Wanted: the scrubbing surface for the front roller of a pool robot, for floors and walls of tile, liner and concrete, 40,000 a year.

It goes over a rigid tube 52 mm across and 172 mm long, and is slid on from one end. Two keys along the tube stand 0.5 mm proud and should drive it. End caps of 56 mm close both ends.

All heights are from the roller's axis, which runs 50 mm over the floor. Some part of the surface must touch the floor at every moment, yet lightly: under water the whole robot bears down with only about 10 N. The hull leaves a radius of 52.5 mm free. The roller turns at 35 rpm, both ways, in chlorinated water with sand and leaves.

Light, constant contact calls for soft fins, so sleeve and fins are one TPE moulding.

The fins are moulded to reach 51.25 mm from the axis. Stretching the sleeve onto the tube moves them out by 0.55 mm, as the TPE keeps its volume: its outside radius becomes √(28² − 25.4² + 26²) = 28.55 mm instead of 28. So they reach 51.8 mm, 1.8 mm more than the floor's distance and 0.7 mm less than the hull leaves free. Sixteen rows stand 22.5° apart. Midway between two of them the nearest tips still reach 51.8 × cos 11.25° = 50.8 mm, so one always touches. With twelve rows it would be 50.0 mm, with nothing left for wear.

Each fin tapers from 2.4 to 1.3 mm and bends easily. The rows are cut alternately into four and seven tabs, so the next row wipes what a notch leaves. The notches stop 3 mm above the sleeve.

The bore is 50.8 mm, so the sleeve is stretched by 2.4 % on the tube and grips it and its keys. Small holes let water out from underneath.

Four slides form the outside. The fins beside each slide's middle one flex out of their slots, and air blows the sleeve off its mandrel.

The part in FreeCAD (millimetres):

```python
"""Brush skin. A sleeve with rows of fins, cut into staggered tabs."""

import math

import FreeCAD as App
import Part
from FreeCAD import Vector

BRUSH_LENGTH, BRUSH_D, SKIN_D, CORE_D = 172, 102.5, 56, 52  # as moulded; stretched on the tube, the fins reach 1.8 past the floor, so that a row is always bent on it
FIN_ROWS, TAB_PITCH = 16, 25.5


def step(start, distance, angle):
    return start[0] + distance * math.cos(math.radians(angle)), start[1] + distance * math.sin(math.radians(angle))


def tan(angle):
    return math.tan(math.radians(angle))


def along(corners, y0, y1):
    """A front outline (x, z) drawn from y0 to y1."""
    points = [Vector(x, y0, z) for x, z in corners]
    return Part.Face(Part.makePolygon(points + points[:1])).extrude(Vector(0, y1 - y0, 0))


def upright(corners, z0, z1):
    """A plan outline (x, y) drawn from z0 to z1."""
    points = [Vector(x, y, z0) for x, y in corners]
    return Part.Face(Part.makePolygon(points + points[:1])).extrude(Vector(0, 0, z1 - z0))


def peg(start, way, length, d, draft=0.0):
    """A round boss or hole from start, d across there and narrowing by its draft."""
    if draft:
        return Part.makeCone(d / 2, d / 2 - length * tan(draft), length, start, way)
    return Part.makeCylinder(d / 2, length, start, way)


def notch(z):
    return along([(SKIN_D / 2 + 3, z - 2.2), (BRUSH_D, z - 6), (BRUSH_D, z + 6), (SKIN_D / 2 + 3, z + 2.2)], -3, 3)


ORIGIN, OUT, UP = Vector(0, 0, 0), Vector(1, 0, 0), Vector(0, 0, 1)

half = BRUSH_LENGTH / 2
skin = Part.makeCylinder(SKIN_D / 2, BRUSH_LENGTH, Vector(0, 0, -half))
skin = skin.cut(Part.makeCylinder(CORE_D / 2 - 0.6, BRUSH_LENGTH, Vector(0, 0, -half)))  # stretched onto the core

blade = upright([(SKIN_D / 2 - 0.5, -1.2), (BRUSH_D / 2, -0.65), (BRUSH_D / 2, 0.65), (SKIN_D / 2 - 0.5, 1.2)], -half, half)
six = [k - 2.5 for k in range(6)]
rows = [blade.cut([notch(k * TAB_PITCH) for k in cuts]) for cuts in ((-2, 0, 2), six)]
fins = [rows[k % 2].rotated(ORIGIN, UP, k * 360 / FIN_ROWS) for k in range(FIN_ROWS)]

# A row of studs, and three of drain holes, each drawn along its slide
studs = [peg(Vector(SKIN_D / 2 - 0.5, 0, k * 1.08 * TAB_PITCH), OUT, 1.1, 4.8, 20).rotated(ORIGIN, UP, 1.5 * 360 / FIN_ROWS) for k in six]
holes = []
for row, places, way in ((-0.5, six, OUT), (0.5, (-2, -1, 1, 2), OUT), (2.5, six, Vector(0, 1, 0))):
    x, y = step((0, 0), SKIN_D / 2, row * 360 / FIN_ROWS)
    holes += [peg(Vector(x, y, k * TAB_PITCH) - way * 6, way, 7.2, 3.2) for k in places]

result = skin.multiFuse(fins + studs).removeSplitter().cut(holes).removeSplitter()
Part.show(result)
```
